Last gear of a model-car servo, and the shaft that carries the steering horn. Heights are from the wheel's underside.

- Driving pinion: module 0.6, 10 teeth, 25°, shift +0.3, teeth thinned 0.06, axis 11.4 mm away, z 0.2–4.8. Ratio 2.8.
- Above it, from z 4.8 to 8.3, turns a wheel 14.4 across.
- Lower support: fixed boss 6.15 across, up to z 2.8.
- Upper support: ball bearing, bore 6, z 8.9–11.9.
- Potentiometer shaft, 3.5 with flats 2.4 apart, comes up through the boss; flats from z 2.5 to 6.7, at mid-travel parallel to the line between the two gear axes. It must follow without play.
- Horn: 25-tooth spline, 5.9 across, z 13–16.7; self-tapping screw 2.6.
- Fixed stops from radius 5.4 outward, above z 5.1, end the travel 95° each way from the direction that points away from the pinion.
- Chamber wall at radius 9.1.
- Stall: 0.88 N m with an 88 N side pull at z 16.7. Cost rules out metal.

Wheel, shaft and spline are one moulding, so no joint between them can slip. Stall puts 0.88/0.0084 = 105 N on the teeth. Root stress is then an estimated 90 MPa, which calls for glass-filled PA6 and a 4.5 mm face.

The 28-tooth wheel is 17.6 mm across and clears the wall by 0.3 mm. It is cored from below between rim and hub, which keeps the sections even. Its 6.21 mm bore runs on the boss. The journal is 6.01 mm, a light press in the bearing; there the side pull bends the shaft with 88 × 6.3 = 554 N mm, or 26 MPa.

A slot 2.43 mm wide takes the potentiometer's flats, and crush ribs 2.35 mm apart remove the play. It ends 0.6 mm above the shaft, so the gear never pushes on it. A lug 2.4 mm wide reaches out to 7.2 mm to meet the stops. The spline has a 2.2 mm pilot hole for the horn screw.

CAD program (CadQuery, mm):

```python
"""Output gear. Its origin is on the axis at the wheel's underside, with the pinion toward -X.

The constants that end in _Z and _TOP are heights above the servo's underside, which lies 27 lower.
"""

import math
import cadquery as cq

PLAY = 0.12  # round the potentiometer's shaft, on each side
RUN_PLAY = 0.03
OUTPUT_PLAY = 0.06
JOURNAL_PRESS = 0.01
SLIP = 0.01  # by which the neck under the spline is larger in radius than the crests
CRUSH_R = 0.3
DRAFT = 0.55
SLOPE = math.tan(math.radians(DRAFT))
INSIDE_R, LEAD_IN = 0.4, 0.3  # in the mouldings' hollows and at the mouths of their seats
STAGE_4 = (0.6, 10, 28, (25, 0.3, 0.9, 0.06, -0.03))  # module, pinion's and wheel's teeth, (pressure angle, pinion's shift and addendum, what comes off the pinion's and the wheel's teeth)
OUTPUT_Z, OUTPUT_FACE, OUTPUT_WEB = 27, 4.5, 1.5
OUTPUT_RIM_D, OUTPUT_HUB_D = 11.6, 8.6
OUTPUT_SHOULDER_D = 7
LUG_W, LUG_R, LUG_H = 2.4, 7.2, 3
SPLINE_TEETH, SPLINE_D, SPLINE_ROOT_D = 25, 5.9, 5.5
SPLINE_Z, SPLINE_TOP, SPLINE_CHAMFER = 40, 43.7, 0.3
HORN_HOLE_D = 2.2  # pilot for a 2.6 horn screw
HORN_HOLE_DEPTH = 7.5
BEARING_BORE = 6
BEARING_W = 3
BEARING_Z = 35.9
MOTOR_Z = 20.7
POT_Z = MOTOR_Z
POT_SHAFT_D = 3.5
POT_SHAFT_L = 13
POT_FLATS = 2.4
SLOT_TOP = POT_Z + POT_SHAFT_L + 0.6  # the output gear never pushes on the shaft's end
SLOT_CRUSH, SLOT_RIB_L, SLOT_RIB_PITCH = 0.05, 3.7, 1.6
BOSS_D = 6.15
OUTPUT_BORE = BOSS_D + OUTPUT_PLAY


def level(z):
    return cq.Workplane("XY", origin=(0, 0, z))


def polar(r, angle):
    return r * math.cos(angle), r * math.sin(angle)


def cone(bottom_r, top_r, height, z):
    """A cone that stands on height z."""
    return cq.Workplane(obj=cq.Solid.makeCone(bottom_r, top_r, height, cq.Vector(0, 0, z), cq.Vector(0, 0, 1)))


def teeth(stage, wheel):
    """Involute outline of a stage's wheel or pinion, with round roots and a tooth on +x."""
    module, count = stage[0], stage[2 if wheel else 1]
    pressure_angle, pinion_shift, pinion_addendum, off_pinion, off_wheel = stage[3]
    shift, thinning, addendum = (-pinion_shift, off_wheel, 1) if wheel else (pinion_shift, off_pinion, pinion_addendum)
    alpha, pitch_r, step = math.radians(pressure_angle), module * count / 2, 2 * math.pi / count
    base_r, tip_r, root_r = pitch_r * math.cos(alpha), pitch_r + module * (addendum + shift), pitch_r - module * (1.25 - shift)
    foot_r = max(base_r, root_r + 0.3 * module)
    middle_r = (foot_r + tip_r) / 2

    def flank(r, side, turned=0):
        lean = math.acos(base_r / r)
        half = (math.pi / 2 + 2 * shift * math.tan(alpha) - thinning / module) / count + math.tan(alpha) - alpha - math.tan(lean) + lean
        return polar(r, turned + side * half)

    outline = cq.Workplane("XY").moveTo(*flank(foot_r, -1))
    for k in range(count):
        at = k * step
        outline = (
            outline.threePointArc(flank(middle_r, -1, at), flank(tip_r, -1, at))
            .lineTo(*flank(tip_r, 1, at))
            .threePointArc(flank(middle_r, 1, at), flank(foot_r, 1, at))
            .threePointArc(polar(root_r, at + step / 2), flank(foot_r, -1, at + step))
        )
    return outline.close()


web_z, journal_z, spline_z, top = OUTPUT_FACE - OUTPUT_WEB, BEARING_Z - OUTPUT_Z, SPLINE_Z - OUTPUT_Z, SPLINE_TOP - OUTPUT_Z

# Wheel, cored from below between rim and hub
core_draft = web_z * math.tan(math.radians(2))
core = (
    cq.Workplane("XZ")
    .polyline([
        (OUTPUT_HUB_D / 2, 0),
        (OUTPUT_RIM_D / 2, 0),
        (OUTPUT_RIM_D / 2 - core_draft, web_z),
        (OUTPUT_HUB_D / 2 + core_draft, web_z),
    ])
    .close()
    .revolve(360, (0, 0, 0), (0, 1, 0))
    .faces(">Z")
    .edges()
    .fillet(INSIDE_R)
)
gear = teeth(STAGE_4, wheel=True).extrude(OUTPUT_FACE).cut(core)

# Shoulder and journal for the bearing, with a lead-in, and the stop lug
journal_r, journal_top = (BEARING_BORE + JOURNAL_PRESS) / 2, journal_z + BEARING_W
journal = (
    cq.Workplane("XZ")
    .polyline([
        (0, OUTPUT_FACE),
        (OUTPUT_SHOULDER_D / 2 + 0.1, OUTPUT_FACE),
        (OUTPUT_SHOULDER_D / 2, journal_z),
        (journal_r, journal_z),
        (journal_r, journal_top),
        (SPLINE_D / 2 + SLIP, spline_z),
        (0, spline_z),
    ])
    .close()
    .revolve(360, (0, 0, 0), (0, 1, 0))
)
gear = (
    gear.union(journal)
    .edges(cq.selectors.BoxSelector((-4, -4, OUTPUT_FACE - 0.1), (4, 4, OUTPUT_FACE + 0.1), boundingbox=True))
    .fillet(INSIDE_R)
)
lug = level(OUTPUT_FACE).center(LUG_R / 2, 0).rect(LUG_R, LUG_W).extrude(LUG_H, taper=DRAFT)
gear = gear.union(lug)

# Spline, with rounded crests and roots
step, pitch_r = 2 * math.pi / SPLINE_TEETH, (SPLINE_D + SPLINE_ROOT_D) / 4
serration = level(spline_z).moveTo(*polar(pitch_r, -step / 4))
for k in range(SPLINE_TEETH):
    for at, d in ((k * step, SPLINE_D), ((k + 0.5) * step, SPLINE_ROOT_D)):
        serration = serration.threePointArc(polar(d / 2, at), polar(pitch_r, at + step / 4))
spline = (
    serration.close()
    .extrude(top - spline_z)
    .intersect(cone(SPLINE_D / 2 - SPLINE_CHAMFER + 4, SPLINE_D / 2 - SPLINE_CHAMFER, 4, top - 4))
)
gear = (
    gear.union(spline)
    .cut(cone(HORN_HOLE_D / 2 - SLOPE * HORN_HOLE_DEPTH, HORN_HOLE_D / 2, HORN_HOLE_DEPTH, top - HORN_HOLE_DEPTH))
    .cut(cone(HORN_HOLE_D / 2 - 0.1, HORN_HOLE_D / 2 + 0.25, 0.35, top - 0.35))
)

# Bore that runs on the fixed boss, and the slot for the potentiometer's flats, with crush ribs that take up the last of its play
slot_h = SLOT_TOP - OUTPUT_Z - web_z
slot = (
    level(web_z)
    .circle(POT_SHAFT_D / 2 + PLAY)
    .extrude(slot_h)
    .intersect(level(web_z).rect(2 * POT_SHAFT_D, POT_FLATS + RUN_PLAY).extrude(slot_h))
)
ribs = (
    level(SLOT_TOP - OUTPUT_Z)
    .rarray(SLOT_RIB_PITCH, POT_FLATS - SLOT_CRUSH + 2 * CRUSH_R, 2, 2)
    .circle(CRUSH_R)
    .extrude(-SLOT_RIB_L)
)
gear = (
    gear.cut(level(0).circle(OUTPUT_BORE / 2).extrude(web_z))
    .cut(cone(OUTPUT_BORE / 2 + LEAD_IN, OUTPUT_BORE / 2, LEAD_IN, 0))
    .cut(slot)
    .edges("|X")
    .filter(lambda e: abs(e.Center().z - web_z) < 0.01)
    .chamfer(LEAD_IN)
    .union(ribs)
)

result = gear
```
